Design the floor of a clean-air chamber, where seated users rest their forearms on the front edge. Measure from the chamber's middle, the front face of its rear liner, and the tops of three 40 mm wide bearers. The walls stand 415.5 mm to each side. The bearers' centre lines run across at 83, 353 and 623 mm forward. The liner is fixed from behind by four M4 screws, 127 and 381 mm either side of the middle and 53 mm below the bearer tops. Two sash pads land on the surface 683 to 692 mm forward. Nothing may reach beyond 710 mm forward or hang more than 65 mm below the bearer tops, where knees go. It carries 300 N of equipment, is wiped daily with 70% ethanol and sees UV. 400 a year.

Ethanol, UV and daily wiping point to 304 stainless. One 1.2 mm sheet, laser cut, folded and passivated, gives a surface without seams.

It is 828 mm wide, leaving 1.5 mm at each wall for silicone. The flat runs just past the sash pads. From there a bevel drops 15 mm over 12 mm, so forearms don't lie on a sharp corner. A vertical apron follows, then a 20 mm return that stiffens the front and turns the raw edge away from knees.

The rear edge folds down 62 mm against the liner. Four 5.4 mm holes in that flange take M4 clinch nuts, so the liner's screws find threads without anyone reaching underneath. The nuts must be the hardened stainless kind made for stainless sheet, as ordinary ones are too soft to bite into 304.

The bearers carry the load. Between them the sheet spans 230 mm and will dish under a single concentrated foot, so the 300 N needs a test there.

The part in OpenSCAD (millimetres):

```openscad
// Worktop. x = 0 is the chamber's middle. y = 0 lies 17.2 mm behind the liner's front face, and forward is -y.
// z = 0 lies 710.8 mm below the bearer tops, and up is +z.

$fn = 96;

T = 1.2;  // sheet; the inside radius of every bend is one thickness
HALF = 495.5;
POST = 80;
DEPTH = 725;
BASE = 650;
INNER = HALF - POST;
WORKTOP = 712;
APRON_Z = 697;
APRON_BEVEL = 12;
LINER_Y = -16;
WORKTOP_GAP = 1.5;
LINER_LOW = [for (x = [-381, -127, 127, 381]) [x, LINER_Y - 2 * T, 658]];
CLINCH_M4 = 5.4;
LIP = 20;

nose = 1 - DEPTH;
back = LINER_Y - T;
slope = atan2(WORKTOP - APRON_Z, APRON_BEVEL);

// Sharp outer corners in y and z, each with the directions that the skin faces before and after the bend
bends = [
    [[back, WORKTOP], 0, 90],
    [[nose + APRON_BEVEL, WORKTOP], 90, 90 + slope],
    [[nose, APRON_Z], 90 + slope, 180],
    [[nose, BASE], 180, 270],
];

function dir(a) = [cos(a), sin(a)];

function centre(b) = b[0] - 2 * T / cos((b[2] - b[1]) / 2) * dir((b[1] + b[2]) / 2);

function arcs(r, steps = 24) = [
    for (b = bends, k = [0:steps]) centre(b) + r * dir(b[1] + (b[2] - b[1]) * k / steps)
];

function reversed(points) = [for (i = [len(points) - 1:-1:0]) points[i]];

module section() {
    polygon(concat(
        [[back, BASE]],
        arcs(2 * T),
        [[nose + LIP, BASE], [nose + LIP, BASE + T]],
        reversed(arcs(T)),
        [[back - T, BASE]]
    ));
}

// Round holes through the wall at each place.
module holes(d, places, reach = 8) {
    for (p = places)
        translate(p)
            rotate([90, 0, 0])
                cylinder(d = d, h = 2 * reach, center = true);
}

difference() {
    rotate([90, 0, 90])
        linear_extrude(2 * (INNER - WORKTOP_GAP), center = true)
            section();
    holes(CLINCH_M4, LINER_LOW);
}
```
